- Fills the gap that a tap's tilting handle would otherwise open in front of its barrel. Visible when the lever is pulled.
- Datum: the handle's pivot on the barrel's axis, outwards positive.
- Barrel: its end is a ball of 20 mm radius about the datum, cut off at +5.5, with a 36.4 mm bore.
- Clamp nut inside: male M30 × 1 from +2 to +7, then a hexagon 28.6 mm across its rounded corners, up to +12.
- Hub: hollow of 20.5 mm radius about the datum, with a flat bottom 19 mm from it. Its rim lies at +6.5 when shut. It tilts 25 degrees.
- No load but fitting by hand. Splashes.
- 10,000 a year.

If the barrel's ball simply carries on through this piece, the hub can tilt over both with the same gap. So the outside is a slice of a 20 mm sphere about the pivot, starting at +5.5 where the barrel stops.

Its far end is limited by the hub's flat bottom. At 25 degrees of tilt, a sphere reaching beyond about +14.5 would touch it. A dome that stopped at +13.5 would clear by 0.5 mm.

That would be too short at full tilt: on the side that opens, the hub's rim rises to +14.1, and a 0.6 mm slit would show past the dome's end. So the dome reaches +14.5, and the hub's designer is asked to lay the flat bottom 19.5 mm from the pivot instead of 19, which keeps the 0.5 mm. The sphere is only 27.5 mm across at +14.5, so the 29 mm bore ends at +12.5, just past the nut, and a 26 mm one goes on. The cartridge's 9 mm stem, fully tilted, clears that by 0.4 mm.

A 35.5 mm skirt drops into the barrel's mouth, while a narrow step rests on the barrel's end. Inside, M30 × 1 runs to +9 and a 29 mm bore passes over the nut's hexagon, so the dome can go on after the nut and hide it.

It is turned from CW617N hollow bar, skirt and thread first, and chromed to match the barrel.

The model, in OpenSCAD:

```openscad
// Trim dome.

$fn = 96;
eps = 0.01;

BARREL_D = 40;
MOUTH = 40.5;  // the barrel's mouth, from the axis of the tap's upright column, as is PIVOT
PIVOT = 35;    // the lever's pivot lies inside the barrel, whose end is a ball about it
FINE = 1;
TRIM_D = 30;
DOME_R = BARREL_D / 2;
DOME_SEAT = MOUTH - PIVOT;
DOME_H = 14.5;
SKIRT_D = 35.5;
SKIRT_END = 1;
DOME_TAP = 9;
LIP_D = 26;    // the bore narrows past the clamp nut, as the sphere does
LIP_AT = 12.5;

// A round step or bore along z.
module rod(d, z0, z1) {
    translate([0, 0, min(z0, z1)])
        cylinder(d = d, h = abs(z1 - z0));
}

// The slice of a sphere about the origin between two heights.
module ball(r, z0, z1) {
    steps = 16;
    a0 = asin(z0 / r);
    a1 = asin(z1 / r);
    rotate_extrude()
        polygon(concat(
            [[0, z0]],
            [for (i = [0 : steps])
                let (a = a0 + (a1 - a0) * i / steps)
                r * [cos(a), sin(a)]],
            [[0, z1]]
        ));
}

module dome() {
    difference() {
        union() {
            ball(DOME_R, DOME_SEAT, DOME_H);
            rod(SKIRT_D, SKIRT_END, DOME_SEAT + eps);
        }
        rod(LIP_D, SKIRT_END - eps, DOME_H + eps);
        rod(TRIM_D, SKIRT_END - eps, DOME_TAP);
        rod(TRIM_D - FINE, SKIRT_END - eps, LIP_AT);
    }
}

dome();
```
